A cord's cover tube hangs under a lamp's steel pivot block, and this piece joins the two. Datum: the block's underside, on the common upright axis, z up.

- Block: a bore of 11.00 mm, round up to z = 10.5 but for an M4 hole that enters from the back at z = 6; above z = 10.5 a slot opens it to the back. The M4 hole is taken by the screw that fixes the block, which ends 1.3 mm short of the bore. No other screw can be reached there.
- Tube: 12.7 mm outside, its upper face at z = −10. Its mouth is bored to 11.25 mm for 6.5 mm, then threaded M11 x 0.75 to a depth of 14.5 mm.
- A 6 mm cord runs through and needs a passage of about 7.5 mm.
- A 12 mm grip ring on the cord rests on this piece at z = 14. A pull on the cord presses it down with 156 N.

The tube is 630 mm long with its extension, and may be knocked sideways with 25 N at its foot. The gap between block and tube is visible. Indoor use, 3,000 a year.

With no screw possible, the upper end is a press fit: a spigot of 11.05 mm in the 11 mm bore, 14 mm long, with a 1 mm tapered lead. I expect it to hold far more than the cord's 156 N, but a pull test must show it.

The knock gives 25 N x 640 mm = 16 N·m at the spigot. Over 104 mm³ that is 154 MPa, which free-cutting steel carries. The piece is turned from bar in two chuckings.

The visible body is 12 mm across and 10 mm high. Below it the stub is plain for 5 mm, at 11.2 mm, and bears in the tube's bored mouth. The M11 x 0.75 thread follows, down to 13 mm. A thread cut right up to the shoulder would leave a root of about 10.1 mm there, and the knock would raise the stress from 143 to about 226 MPa.

The bore is 7.5 mm throughout, countersunk at both ends so that the cord meets no sharp edge.

The part in OpenSCAD (millimetres):

```openscad
/*
Tail collar. Its body stands on z = 0, between the tube's stub and the spigot that is pressed into the block.

Here z = 0 is the tube's upper face, 10 mm below the block's underside, which is the brief's datum.
*/

$fn = 96;

TUBE_THREAD = 11;
// the block's bore, the spigot's length and its oversize in the bore
FOOT_D = 11;
FOOT_DEPTH = 14;
PRESS_FIT = 0.05;
EDGE = 0.3;
SLIP_FIT = 0.05;
TAIL_COLLAR_D = 12;
TAIL_COLLAR_H = 10;
TUBE_STUB = 13;
TUBE_LEAD_IN = 0.5;
CORD_BORE = 7.5;
PILOT_L = 5;
MOUTH_D = 11.25;
PRESS_LEAD = 1;
CORD_EDGE = 0.5;

// A solid about Z from its half section [radius, height].
module turned(outline) {
    rotate_extrude() polygon(outline);
}

module collar() {
    stub = TUBE_THREAD / 2;
    pilot = (MOUTH_D - SLIP_FIT) / 2;
    spigot = (FOOT_D + PRESS_FIT) / 2;
    top = TAIL_COLLAR_H + FOOT_DEPTH;
    bore = CORD_BORE / 2;

    turned([
        [bore, CORD_EDGE - TUBE_STUB],
        [bore + CORD_EDGE, -TUBE_STUB],
        [stub - TUBE_LEAD_IN, -TUBE_STUB],
        [stub, TUBE_LEAD_IN - TUBE_STUB],
        [stub, -PILOT_L],
        [pilot, EDGE - PILOT_L],
        [pilot, 0],
        [TAIL_COLLAR_D / 2, 0],
        [TAIL_COLLAR_D / 2, TAIL_COLLAR_H],
        [spigot, TAIL_COLLAR_H],
        [spigot, top - PRESS_LEAD],
        [spigot - EDGE, top],
        [bore + CORD_EDGE, top],
        [bore, top - CORD_EDGE],
    ]);
}

collar();
```
